- Surrounds the contact tip of a submerged arc torch and brings flux in from the side, so that it falls round the wire.
- Heights from the nozzle's lower end, along the torch's axis.
- Top, at 105: screws on an insulator with a male M34 × 1.5 thread, on a spigot 13 mm long.
- Bottom: a copper cup with a knurled spigot, 34.08 mm across and 8 mm long, is pressed in.
- Inside: the contact tube, 22 mm across, ends at 62; below 55 only the 12 mm tip continues.
- Flux arrives through a rubber sleeve of 26 mm bore. Its end stands 50 mm off the axis at height 86, and it slopes 35 degrees from the axis.
- Grains up to 3 mm. Heat from the arc; knocks against the work.
- 300 a year.

Flux must not bridge, so I want about three grains' width round the tip. A 30 mm passage leaves 9 mm. The branch, with a 20 mm bore, joins below the contact tube's end, where that room is free.

A forked passage is slow to machine, and a welded pair of tubes would need cleaning up inside. Sand casting in A356 round a forked core forms it in one go, and 300 a year doesn't pay for a metal die. The edges where the passages meet are rounded by 2.5 mm.

The barrel is 40 mm across with 5 mm walls, and the branch grows to 36 mm. It ends in a 28 mm spigot, 18 mm long, over which the 26 mm sleeve stretches and holds. Only both ends are machined: a 34 mm seat 9 mm deep for the cup, and the M34 × 1.5 thread, 14 mm deep.

The branch's cone starts at 28 mm across, 8 along the branch, for the sake of the wall on the underside, where the branch leaves the barrel. A start at 18 mm leaves only about 2.5 mm outside the 20 mm bore there. Sand-cast aluminium wants at least 3 mm, the core can shift, and knocks bend the branch just there. From 28 mm the wall is about 5 mm, as thick as the barrel's.

CAD program (CadQuery, mm):

```python
"""Flux nozzle."""

import cadquery as cq

NOZZLE_PITCH = 1.5
NOZZLE_THREAD = 14
NOZZLE_L = 105
NOZZLE_D = 40
NOZZLE_SEAT = 34
BRANCH_Z = 14
BRANCH_ANGLE = 35
BRANCH_L = 88


def on_branch(body):
    """Tilt a body from the z axis onto the branch axis."""
    return body.rotate((0, 0, 0), (1, 0, 0), BRANCH_ANGLE).translate((0, 0, BRANCH_Z))


def blend(body, radius):
    """Fillet the seam where the branch meets the barrel."""
    return body.edges().filter(lambda e: e.geomType() not in ("LINE", "CIRCLE")).fillet(radius)


# The cone starts at radius 14, which leaves a wall of 5 under the bore where the branch leaves the barrel
branch = on_branch(
    cq.Workplane("XZ")
    .polyline([
        (0, 8),
        (14, 8),
        (18, 34),
        (18, BRANCH_L - 0.5),
        (14, BRANCH_L),
        (14, BRANCH_L + 18),
        (0, BRANCH_L + 18.5),
    ])
    .close()
    .revolve(360, (0, 0, 0), (0, 1, 0))
)
skin = blend(cq.Workplane("XY").circle(NOZZLE_D / 2).extrude(NOZZLE_L).union(branch), 2.5)

branch_bore = on_branch(cq.Workplane("XY").workplane(offset=6).circle(10).extrude(BRANCH_L + 13))
passage = blend(cq.Workplane("XY").circle(15).extrude(NOZZLE_L).union(branch_bore), 2.5)

top = cq.Workplane("XY", origin=(0, 0, NOZZLE_L))
result = (
    skin.cut(passage)
    .cut(cq.Workplane("XY").circle(NOZZLE_SEAT / 2).extrude(9))
    .cut(top.circle(NOZZLE_SEAT / 2).extrude(-NOZZLE_THREAD))
    .cut(top.circle((NOZZLE_SEAT - NOZZLE_PITCH) / 2).extrude(-(NOZZLE_THREAD + 4)))
)
```
